- Anchors the adjusting screw of a potato digger's basket to the frame. It lets the screw turn and swing, but not move lengthwise.
- It turns in two frame lugs with 32.2 mm bores. Datum: midway between the lugs, whose inner faces are 16 mm and outer faces 24 mm from it.
- The screw's 12 mm neck crosses it at right angles at the datum. A 24 mm washer bears on each side of it, one under the screw's shoulder, on a wave washer, and one under a lock nut.
- Thrust along the screw: up to 3.5 kN, either way.
- It must go in from the side and come out again for repair.
- Turned by hand a few times a day, outdoors. 1,000 a year.

The lugs call for a round pin, and the washers call for flat faces. I turn a 32 mm pin from free-cutting steel 11SMnPb30, which machines quickly and is strong enough here, and zinc plate it.

Two faces, 26 mm apart, are milled over the middle 26 mm. The 24 mm washers bear across their 18.6 mm width, and the full round remains in the lugs. The pressure under a washer is 3.5 kN on about 265 mm², or 13 MPa. A 12.5 mm cross hole lets the neck turn freely.

The pin is 56 mm long, so it stands 4 mm out of each lug. Circlip grooves begin 0.2 mm outside the lugs and hold it endways, yet it slides out sideways once the screw and one ring are off. Centre holes in both ends support it for turning.

The part in OpenSCAD (millimetres):

```openscad
// Thrust trunnion.

$fn = 96;

THIN = 8;
CENTRE_HOLE = 3;
LUG_Y = 20;
THRUST_D = 32;
THRUST_FLATS = 26;
THRUST_HOLE = 12.5;
TRUNNION_LENGTH = 56;
THRUST_CLIP = [30.3, 1.6]; // groove diameter, width
CLIP_Y = LUG_Y + THIN / 2 + 0.2;
CHAMFER = 0.5;
EPS = 0.01;

// A turned pin with a centre hole in each end.
module centre_drilled() {
    depth = CENTRE_HOLE + EPS;
    difference() {
        children();
        for (side = [0, 1])
            mirror([0, 0, side])
                translate([0, 0, TRUNNION_LENGTH / 2 - CENTRE_HOLE])
                    cylinder(h = depth, r1 = 0, r2 = depth * tan(30));
    }
}

module ring(bore, outside, length) {
    linear_extrude(length)
        difference() {
            circle(d = outside);
            circle(d = bore);
        }
}

module chamfered_pin(d, length) {
    r = d / 2;
    h = length / 2;
    rotate_extrude()
        polygon([
            [0, -h],
            [r - CHAMFER, -h],
            [r, -h + CHAMFER],
            [r, h - CHAMFER],
            [r - CHAMFER, h],
            [0, h]
        ]);
}

// A pin with a circlip groove outside each lug.
module trunnion(d, clip) {
    difference() {
        centre_drilled()
            chamfered_pin(d, TRUNNION_LENGTH);
        for (side = [0, 1])
            mirror([0, 0, side])
                translate([0, 0, CLIP_Y])
                    ring(clip[0], d + 1, clip[1]);
    }
}

module flats() {
    for (side = [-1, 1])
        translate([side * (THRUST_FLATS / 2 + 5), 0, 0])
            cube([10, THRUST_D, THRUST_FLATS], center = true);
}

module cross_hole() {
    rotate([0, 90, 0])
        cylinder(h = THRUST_D, d = THRUST_HOLE, center = true);
}

difference() {
    trunnion(THRUST_D, THRUST_CLIP);
    flats();
    cross_hole();
}
```
